This part carries the instep rollers of an inversion table in and out of a fixed square socket with a 31 mm bore. Along the socket's axis, from the boom's centre line and with the rollers fully out, the socket's mouth is at 92 mm, the rollers' 22 mm cross bar at 168, the outer anchor of a 14 mm return spring on the axis at 140, an 8 mm lock pin through the socket's top wall at 61, an M6 stop screw through one side wall at 40 and an M6 cross bolt at −44, which the part must not strike. The rollers must move at least 50 mm and lock to within 20 mm; they may take the user's 1335 N at 75° to the axis, held at 1.5 times, and 20,000 painted parts are needed a year.

The spring has to run through the middle, so the slide is a tube: 30 mm square with a 2 mm wall, in S355. It has 0.5 mm to the socket on each side, which leaves room for paint.

Five 9 mm holes in the top wall, 15 mm apart, give 60 mm of travel. A 6.5 mm slot in one side wall meets the stop screw at both ends of it. The slot lies at mid height, where the rollers' load bends the tube least.

The stem is 174 mm long. Fully out, 70 mm stays in the socket. Fully in, its end stops 3 mm short of the cross bolt.

The load across the stem is 1290 N, 76 mm beyond the mouth, or 98 Nm. At a lock hole the section modulus is about 1480 mm³, so the stress is 66 MPa, or 99 MPa at 1.5 times.

The tube is sawn, and its holes and slot are milled. The roller bar passes through both walls in 22.25 mm holes and is welded there.

The part in OpenSCAD (millimetres):

```openscad
// Slide stem.

$fn = 96;
eps = 0.01;

WELD_PLAY = 0.25;  // across a hole that a tube is welded through
SPINE_TUBE = [38, 38, 2, 4];
BOOM = [30, 30, 3, 4];
STEM = [30, 30, 2, 3];
SPINE_W = SPINE_TUBE[0];
BOOM_W = BOOM[0];
ROD_D = 22;
ROD_WELD_HOLE = ROD_D + WELD_PLAY;
ROLLER_X = 168;
SLIDE_SPAN = [22, ROLLER_X + 28];
ANKLE_PIN_X = 61;
ANKLE_PITCH = 15;
ANKLE_STEPS = 4;
ANKLE_HOLE = 9;
ANKLE_TRAVEL = ANKLE_PITCH * ANKLE_STEPS;
STOP_X = 40;
SLOT_W = 6.5;
SPRING_PIN_X = 140;
SPRING_PIN_D = 5;

module rounded_rect(w, h, corner) {
    offset(r = corner)
        square([w - 2 * corner, h - 2 * corner], center = true);
}

// Rectangular tube along x; size is [width, height, wall, corner].
module box_tube(size, start, end) {
    w = size[0];
    h = size[1];
    wall = size[2];
    corner = size[3];
    translate([start, 0, 0])
        rotate([90, 0, 90])
            difference() {
                linear_extrude(end - start)
                    rounded_rect(w, h, corner);
                translate([0, 0, -eps])
                    linear_extrude(end - start + 2 * eps)
                        rounded_rect(w - 2 * wall, h - 2 * wall, corner - wall);
            }
}

// Holes along y at [x, z], as a piece to cut away.
module cross_holes(d, places, width = 100) {
    for (p = places)
        translate([p[0], 0, p[1]])
            rotate([90, 0, 0])
                cylinder(h = width, d = d, center = true);
}

// Holes through the top wall of a tube that lies along x.
module wall_holes(d, xs) {
    for (x = xs)
        translate([x, 0, 0])
            cylinder(h = SPINE_W, d = d);
}

ANKLE_HOLES = [for (k = [0 : ANKLE_STEPS]) ANKLE_PIN_X + ANKLE_PITCH * k];
SLOT_SPAN = [STOP_X + (SLOT_W - 6) / 2, STOP_X + ANKLE_TRAVEL - (SLOT_W - 6) / 2];  // its ends meet the M6 stop screw

module slot() {
    hull()
        for (x = SLOT_SPAN)
            translate([x, 0, 0])
                rotate([-90, 0, 0])
                    cylinder(h = BOOM_W, d = SLOT_W);
}

module stem() {
    difference() {
        box_tube(STEM, SLIDE_SPAN[0], SLIDE_SPAN[1]);
        cross_holes(ROD_WELD_HOLE, [[ROLLER_X, 0]]);
        cross_holes(SPRING_PIN_D, [[SPRING_PIN_X, 0]]);
        wall_holes(ANKLE_HOLE, ANKLE_HOLES);
        slot();
    }
}

stem();
```
